Front of a plug-in power module, with air blowing out through it. Datum: module middle, front face, underside (x, y, z), in mm.

- It fits between shell walls at x ±35.95, on a floor at z 0.8, under a 0.8 lid whose top is at z 39.7. Floor and lid are cut away for the fan, up to x 6.1 and back to y 29.8; the lid also over the inlet, up to x 28.5 and back to y 4.8.
- Shell holes for M3 screws: both walls at y 13, z 7.5 and 32.5; floor at (13, 7.5).
- Fan, 40 square, centred at x -14.3, z 20: bore 38, motor 21, M3 holes on a 32 square. It is 28 deep, and round, 39.4 across, between its 4 mm end flanges, which leaves room for the wall's screws. No 12 mm finger may reach the blades.
- Snap-in mains inlet for 1.2 mm panels: opening 20 wide, 27.5 high at (17.5, 22.5).
- Lamp: 4.5 hole at (30.1, 4.7).
- A latch strip, 15 high about z 20, passes along the right wall, inner face at x 35.15. It needs 4 mm of inward travel, then a stop.
- A folding handle turns on 2 mm rivets 17 either side of the fan's centre, 3.5 ahead of the panel. Pull: 70 N.
- 60,000 needed yearly.

The inlet's snaps settle the thickness: 1.2 galvanised steel, stamped in a progressive die and tumbled, because hands touch it. Side flanges and a lip on the floor carry tapped collars for the five screws.

The fan guard is part of the sheet. A 21 mm hub hides the motor, where no air passes anyway, and leaves 8.5 mm to the fan's bore, too little for the finger. Four swept spokes, 1.6 wide, hold it.

A closed ring round the 36.2 mm opening would leave strips of only 0.8 and 1.1 above and below, thinner than the sheet. So the opening runs out through both edges, 23 wide, and the bolted fan frame helps tie the two sides together.

The handle's ears are cut from the guard opening and folded forward, so they need no extra piece. Each is 6 wide and takes half the pull, 35 N.

The latch's slot is 16 high and ends at x 30.95, which stops the strip after 4.2 mm.

The part in CadQuery (millimetres):

```python
"""Front panel."""

import math
import cadquery as cq

T = 0.8  # galvanised sheet, all but the front panel; bent at an inside radius of one thickness
BEND = 2 * T  # what a bend takes from an outside face
M3, COLLAR_H = 3, 1  # tapped collars, as high as the hole's metal gives: with the panel's 1.2, 4.4 turns of thread
RIVET_HOLE = 2.1
MOD_W = 73.5
MOD_H = 40
SHELL_H = MOD_H - 0.3  # only the fan takes the whole height
MOD_IN, MID = MOD_W / 2 - T, MOD_H / 2
FAN_PITCH = 32
FAN_HUB = 21
FAN_X = -14.3
GUARD_R = 18.1
GUARD_GAP = 23
SPOKE = ((-3, 9.5), (-13.5, 13.6))
SPOKE_W = 1.6
EAR_X = 17
EAR_W = 6
EAR_H = 5.7
EAR_ROOM = 9.75
PIVOT_Y = -3.5
PANEL_T, PANEL_R, PANEL_FLANGE, PANEL_LIP_XS, PANEL_LIP = 1.2, 1, 17, (7, 28), 4.5
FOOT_XS, FOOT_L, FOOT_SCREW = (7, 25), 12, (13, 7.5)  # the panel's lower lip, screwed to the base
PANEL_SCREWS = [(13, MID - 12.5), (13, MID + 12.5)]  # y, z
INLET_X = 17.5
INLET_Z = 22.5
INLET_CUT = (27.5, 20)
LAMP_X = 30.1
LAMP_Z = 4.7
LAMP_HOLE = 4.5
LATCH_T = 0.8
LATCH_W = 15
LATCH_ROOT = 40
LATCH_SWING = 6


def window(u0, u1, v0, v1, depth, r=0.4):
    """A rounded block between two pairs of edges in x and z, from the front inward."""
    return (
        cq.Workplane("XZ", origin=((u0 + u1) / 2, 0, (v0 + v1) / 2))
        .rect(abs(u1 - u0), abs(v1 - v0))
        .extrude(-depth)
        .edges("|Y")
        .fillet(r)
    )


def bent(plane, corner, end, t=PANEL_T, r=PANEL_R):
    """The section of sheet bent once: its outside corner, and how far the two legs reach."""
    (u0, v0), (u1, v1) = corner, end
    a, b = math.copysign(1, u1 - u0), math.copysign(1, v1 - v0)
    return (
        plane.moveTo(u0, v1)
        .lineTo(u0, v0 + b * (r + t))
        .tangentArcPoint((u0 + a * (r + t), v0), relative=False)
        .lineTo(u1, v0)
        .lineTo(u1, v0 + b * t)
        .lineTo(u0 + a * (r + t), v0 + b * t)
        .tangentArcPoint((u0 + a * t, v0 + b * (r + t)), relative=False)
        .lineTo(u0 + a * t, v1)
        .close()
    )


FAN_SCREWS = [(FAN_X + u * FAN_PITCH / 2, MID + v * FAN_PITCH / 2) for u in (-1, 1) for v in (-1, 1)]

t = PANEL_T
relief = t + PANEL_R + 0.4
latch_stop = MOD_IN - LATCH_T - LATCH_ROOT * math.tan(math.radians(LATCH_SWING))

half = bent(cq.Workplane("XY", origin=(0, 0, T)), (-MOD_IN, 0), (0, PANEL_FLANGE)).extrude(SHELL_H - 2 * T)
panel = (
    half.union(half.mirror("YZ"))
    .cut(window(PANEL_LIP_XS[0] - t - 0.1, MOD_W, SHELL_H - relief, MOD_H + 1, PANEL_FLANGE))
    .cut(window(FOOT_XS[0] - t - 0.1, FOOT_XS[1] + t + 0.1, -1, T + relief, PANEL_FLANGE))
    .cut(window(MOD_IN - relief, MOD_W, -1, BEND + 0.2, PANEL_FLANGE))
    .cut(window(latch_stop, MOD_W, MID - LATCH_W / 2 - 0.5, MID + LATCH_W / 2 + 0.5, PANEL_FLANGE))
)

for xs, z, way, reach in ((PANEL_LIP_XS, SHELL_H, -1, PANEL_LIP), (FOOT_XS, T, 1, FOOT_L)):  # the lips over and under the inlet
    lip = bent(cq.Workplane("YZ", origin=(xs[0], 0, 0)), (0, z), (reach, z + way * (relief + t / 2)))
    panel = panel.union(lip.extrude(xs[1] - xs[0]))

# fan guard: a hub on four swept spokes
fan = cq.Workplane("XZ", origin=(FAN_X, 0, MID))
guard = (
    fan.circle(GUARD_R).extrude(-t)
    .union(window(FAN_X - GUARD_GAP / 2, FAN_X + GUARD_GAP / 2, MID - MOD_H, MID + MOD_H, t))
    .cut(fan.circle(FAN_HUB / 2).extrude(-t))
)
for side in (-1, 1):
    guard = guard.union(
        window(
            FAN_X + side * EAR_ROOM, FAN_X + side * GUARD_R,
            MID - EAR_W / 2 - t - 0.1, MID + EAR_W / 2 + t + 0.1, t,
        )
    )
(x0, z0), (x1, z1) = SPOKE
spoke = (
    cq.Workplane("XZ", origin=(FAN_X + (x0 + x1) / 2, 0, MID + (z0 + z1) / 2))
    .slot2D(math.hypot(x1 - x0, z1 - z0) + SPOKE_W, SPOKE_W, math.degrees(math.atan2(z1 - z0, x1 - x0)))
    .extrude(-t)
)
for i in range(4):
    guard = guard.cut(spoke.rotate((FAN_X, 0, MID), (FAN_X, 1, MID), 90 * i))
panel = panel.cut(guard)

for side in (-1, 1):  # the handle's ears
    ear = bent(
        cq.Workplane("XY", origin=(0, 0, MID)),
        (FAN_X + side * (EAR_X - t), t),
        (FAN_X + side * (EAR_X + PANEL_R + 0.6), -EAR_H),
    )
    panel = panel.union(ear.extrude(EAR_W / 2, both=True))
panel = panel.faces("<Y").edges("|X").fillet(2.2)
panel = panel.cut(
    cq.Workplane("YZ", origin=(FAN_X, 0, 0))
    .center(PIVOT_Y, MID)
    .circle(RIVET_HOLE / 2)
    .extrude(EAR_X, both=True)
)

panel = (
    panel.cut(cq.Workplane("XZ").pushPoints(FAN_SCREWS).circle(M3 / 2 + 0.1).extrude(-t))
    .cut(
        window(
            INLET_X - INLET_CUT[1] / 2, INLET_X + INLET_CUT[1] / 2,
            INLET_Z - INLET_CUT[0] / 2, INLET_Z + INLET_CUT[0] / 2, t, r=1,
        )
    )
    .cut(cq.Workplane("XZ").center(LAMP_X, LAMP_Z).circle(LAMP_HOLE / 2).extrude(-t))
)

# tapped M3 collars, drawn inward from the sheet's outside
for seats, way in (
    (cq.Workplane("YZ", origin=(-MOD_IN, 0, 0)).pushPoints(PANEL_SCREWS), 1),
    (cq.Workplane("YZ", origin=(MOD_IN, 0, 0)).pushPoints(PANEL_SCREWS), -1),
    (cq.Workplane("XY", origin=(0, 0, T)).pushPoints([FOOT_SCREW]), 1),
):
    depth = way * (t + COLLAR_H)
    panel = panel.union(seats.circle((M3 + t) / 2).extrude(depth))
    panel = panel.cut(seats.circle(M3 / 2).extrude(depth))

result = panel
```
